A drone's battery tray hangs on round landing legs. Between each leg and the tray's back there's a spacer plate near the top, and that's the job: 400 a year.

Datum: the leg's axis at the height of an M5 U-bolt. The U-bolt's legs are 17.5 mm to each side and end 31 mm out from the axis. Its saddle gives you a flat seat 21 mm out. The lock nuts are 8 mm across flats and 6.2 mm high, and need a socket.

On the other side comes the tray's back, 2.5 mm sheet, with 14 mm openings over the nuts. Here it reaches out past the tray's side walls, so the battery stays clear, but neither the U-bolt nor its nuts may stand through it. It is held by M5 screws from the tray's side, 31 mm to each side and 20 mm up. Please add a spare pair of M5 threads 48 mm up. The tray pulls outward with about 120 N and down with 130 N. Spray and washing every day.

The nuts decide the thickness. The U-bolt ends 31 mm out and the seat is at 21 mm, so an 8 mm plate brings the tray's back to 29 mm. Each nut sinks into a well 14 mm across and 5.2 mm deep. That leaves 2.8 mm of plate under it and lets it stand 1 mm into the sheet's opening, still below the tray's inner face. A 14 mm well also takes a thin-walled socket.

With loads near 130 N, 6061 is ample, and 8 mm gives the M5 screws a full thread without inserts. The outline is 88 mm wide and runs from 13 mm below the U-bolt to 57 mm above it, enough for both pairs of threads. The upper corners are cut off by 8 mm.

The outline comes off the laser as a flat blank. The mill then drills it, sinks the wells and taps it, all from one face, and it is anodised against the spray.

CAD program (CadQuery, mm):

```python
"""Upper tray pad. x runs across the leg from its axis, y up the leg from 75 mm below the U-bolt, and z outward from the saddle's seat, 21 mm from the leg's axis."""

import cadquery as cq

TRAY_PAD_T = 8
PAD_SCREW_Y = 31
UPPER_SCREW_Z = 95
SPARE_SCREW_Z = 123
U_BOLT_Z = (75, -100)
U_BOLT_Y = 17.5
PAD_HALF = 44
UPPER_PAD_Z = (62, 132)
NUT_WELL_D = 14
NUT_WELL = 5.2
CLEAR = {3: 3.4, 4: 4.5, 5: 5.5, 6: 6.6, 8: 9}


def tray_pad(corners, bolt_z, screw_z):
    """The plate between a leg and the tray's back; the U-bolt's nuts sink into it."""
    return (
        cq.Workplane("XY")
        .polyline(corners)
        .close()
        .extrude(TRAY_PAD_T)
        .edges("|Z")
        .fillet(3)
        .faces(">Z")
        .workplane(origin=(0, 0, 0))
        .pushPoints([(y, bolt_z) for y in (-U_BOLT_Y, U_BOLT_Y)])
        .cboreHole(CLEAR[5], NUT_WELL_D, NUT_WELL)
        .pushPoints([(y, z) for y in (-PAD_SCREW_Y, PAD_SCREW_Y) for z in screw_z])
        .hole(5)
    )


z0, z1 = UPPER_PAD_Z

result = tray_pad([(-PAD_HALF, z0), (PAD_HALF, z0), (PAD_HALF, z1 - 8), (PAD_HALF - 8, z1), (8 - PAD_HALF, z1), (-PAD_HALF, z1 - 8)], U_BOLT_Z[0], (UPPER_SCREW_Z, SPARE_SCREW_Z))
```
